- Fixed belt pulley at a robot's elbow. The arm turns round it, and the belt makes the wrist turn half as far, so that the hand keeps its heading.
- The wrist pulley has 80 teeth. The belt is a steel-cord AT3, 3 mm pitch, 10 mm wide, with its middle 5.5 mm above the datum.
- Datum: the face of a 43 mm flange, which also guides the belt from below. A spigot on it is 12.96 mm across and 3 mm high.
- Four M3 screws come from above, on a 22 mm circle at 45 degrees, into the post below. They also clamp a second 43 mm flange on top.
- A vacuum tube in its liner passes up the middle, 12.9 mm across.
- Torque: up to 2 N m, both ways, without play.
- 240 a year, for a clean room.

Half the angle from an 80-tooth wheel means 40 teeth here. At 3 mm pitch that is 37.8 mm over the tips, which leaves the 43 mm flanges standing 2.6 mm proud to guide the belt.

The blank is turned from 6061 aluminium and the teeth are hobbed right across. With separate flanges nothing stands in the hob's way. The grooves fit the belt's teeth without play, and the tips between them are fully rounded.

A width of 11 mm puts the middle at 5.5 mm and gives the 10 mm belt half a millimetre on each side. The 13 mm bore centres on the spigot and passes the liner.

Four 3.4 mm holes take the screws. At 11 mm radius, 2 N m puts 2 / 0.011 / 4 = 45 N on each, which their clamping holds by friction. About 5 mm of metal stays between the holes and the bottom of the teeth.

CAD program (FreeCAD, mm):

```python
"""Post pulley. Fixed to the lower link, inside the upper one."""

import math

import FreeCAD as App
import Part
from FreeCAD import Vector


def polar(r, angle):
    return Vector(r * math.cos(math.radians(angle)), r * math.sin(math.radians(angle)), 0)


def circle_of(d, count, start=0):
    return [polar(d / 2, start + 360 * k / count) for k in range(count)]


CLEAR = {3: 3.4, 4: 4.5, 5: 5.5, 6: 6.6, 8: 9}
AT3 = dict(pitch=3, line=0.205, back=0.6, depth=1.1, tip=1.5, width=10, hub=7.5, flange=1.2, face=11.3)
FLANK = 25  # of an AT tooth
POST_TEETH = 40
POST_PCD = 22
POST_PULLEY_W = 11


def section(corners):
    """Half the section of a turned piece: corners are (diameter, z) or (diameter, z, chamfer)."""
    points = []
    for k, (d, z, *edge) in enumerate(corners):
        here = Vector(d / 2, 0, z)
        near = [Vector(c[0] / 2, 0, c[1]) for c in (corners[k - 1], corners[(k + 1) % len(corners)])]
        points += [here + (n - here).normalize() * edge[0] for n in near] if edge else [here]
    return Part.Face(Part.makePolygon(points + points[:1]))


def pitch_radius(teeth, belt=AT3):
    return teeth * belt["pitch"] / math.tau


def tip_diameter(teeth, belt=AT3):
    return round(2 * (pitch_radius(teeth, belt) - belt["line"]), 2)


def belt_tooth(belt=AT3):
    """Its corners, along the pitch line and out from it."""
    tip, root = belt["tip"] / 2, belt["tip"] / 2 + belt["depth"] * math.tan(math.radians(FLANK))
    top, bottom = -belt["line"], -belt["line"] - belt["depth"]
    return [(-root, top), (-tip, bottom), (tip, bottom), (root, top)]


def grooves(teeth, belt=AT3):
    """What the hob takes from a pulley's rim; one groove lies on x. The belt's teeth fill the grooves without play, and the tips between them are fully round."""
    pitch, flank, (_, _, (tip, bottom), (root, top)) = belt["pitch"], math.radians(FLANK), belt_tooth(belt)
    r = (pitch / 2 - root) / math.tan(math.pi / 4 - flank / 2)
    side, low = pitch / 2 - r * math.cos(flank), top - r * (1 - math.sin(flank))
    corners = [(-side, low), (-tip, bottom), (tip, bottom), (side, low), (pitch / 2, top - 0.02), (pitch - side, low)]
    edges = []
    for k in range(teeth):
        points = [polar(pitch_radius(teeth, belt) + out, 360 * (k + along / pitch) / teeth) for along, out in corners]
        edges += [Part.LineSegment(a, b).toShape() for a, b in zip(points[:3], points[1:])]
        edges.append(Part.Arc(*points[3:]).toShape())
    rim = Part.Wire(Part.makeCircle(pitch_radius(teeth, belt) + 1))
    return Part.makeFace([rim, Part.Wire(edges)], "Part::FaceMakerBullseye")


POST_SCREWS = circle_of(POST_PCD, 4, 45)
POST_BORE = 13
POST_PULLEY = [(POST_BORE, 0, 0.3), (tip_diameter(POST_TEETH), 0), (tip_diameter(POST_TEETH), POST_PULLEY_W, 0.3), (POST_BORE, POST_PULLEY_W, 0.3)]

part = section(POST_PULLEY).revolve(Vector(0, 0, 0), Vector(0, 0, 1), 360)
part = part.cut(grooves(POST_TEETH).extrude(Vector(0, 0, POST_PULLEY_W)))
part = part.cut([Part.makeCylinder(CLEAR[3] / 2, POST_PULLEY_W, p) for p in POST_SCREWS])

result = part
Part.show(result)
```
